In a foam lance, one thin water jet has to suck in detergent and air. The nozzle for it sits in a brass body and must pass 600 l/h with no more than 165 bar across it, rated for 300 bar with a 450 bar proof. Its seat face has an M8 x 1 hole, tapped 13 mm deep, with a mouth of 8.6 mm for the first 3 mm that takes a 6 x 1.5 mm O-ring. Ahead of the face lies a chamber 11 mm across. Detergent enters that chamber from below through a 3 mm hole centred 4.5 mm ahead of the face, and the mixing throat's funnel begins at 7 mm. Service staff must be able to unscrew the nozzle from the front. One goes into each of 20,000 lances a year.

The orifice is 1.25 mm. At 600 l/h water passes it at 136 m/s, and with a discharge factor of 0.80 that takes (136/0.80)² x 1000/2 = 144 bar. The factor depends on a smooth entry, so the 4 mm supply bore narrows through a 60° cone. About 1.6 mm of straight orifice follows. Flow tests must confirm the figure.

The nozzle is turned from stainless 303. Behind the flange its neck is 6.2 mm, which leaves 1.2 mm for the O-ring's 1.5 mm cord, a squeeze of 20 %. Pressure over the 8.6 mm seal is at most 1.74 kN at 300 bar, or 99 MPa in the neck.

The flange is 10.8 mm across but only 1.5 mm thick, so it stays behind the detergent hole. A 6 mm hexagon carries on to 4.5 mm. It leaves room for a socket and for detergent to flow round it, and the spanner never touches the orifice.

The part in CadQuery (millimetres):

```python
"""Drive nozzle. A socket spanner tightens it by the hexagon, clear of the orifice."""

import math
import cadquery as cq

JET_THREAD = (8, 1)
SEAL_L, SEAL_GAP = 3, 1.2  # room for an O-ring in a thread's relief
JET_SEAL_D = 8.6
JET_IN = 11.5
ORIFICE_D, JET_BORE, JET_BORE_L, JET_CONE = 1.25, 4, 12, 60
JET_CONE_DEPTH = JET_BORE_L + JET_BORE / 2 / math.tan(math.radians(JET_CONE / 2))
JET_FLANGE_D, JET_FLANGE_L, JET_AF, JET_HEAD_L = 10.8, 1.5, 6, 4.5


def revolved(*points):
    """A round piece, from the (diameter, z) points of its half section."""
    return (
        cq.Workplane("XZ")
        .polyline([(d / 2, z) for d, z in points])
        .close()
        .revolve(360, (0, 0), (0, 1))
    )


def stud(thread, length, neck_d, relief):
    """The outline of a male thread, from its chamfered end to the shoulder at z = 0."""
    d, lead = thread[0], 0.7 * thread[1]
    return [(d - 2 * lead, -length), (d, lead - length), (d, -relief), (neck_d, -relief), (neck_d, 0)]


JET_STUD = stud(JET_THREAD, JET_IN, JET_SEAL_D - 2 * SEAL_GAP, SEAL_L)

body = revolved((0, -JET_IN), *JET_STUD, (JET_FLANGE_D, 0), (JET_FLANGE_D, JET_FLANGE_L), (0, JET_FLANGE_L))
head = cq.Workplane("XY").polygon(6, JET_AF / math.cos(math.pi / 6)).extrude(JET_HEAD_L)
bore = revolved((0, 0), (JET_BORE, 0), (JET_BORE, JET_BORE_L), (0, JET_CONE_DEPTH)).translate((0, 0, -JET_IN))

nozzle = (
    body.union(head)
    .faces(">Z")
    .workplane(origin=(0, 0, JET_HEAD_L))
    .hole(ORIFICE_D)
    .cut(bore)
)

result = nozzle
```
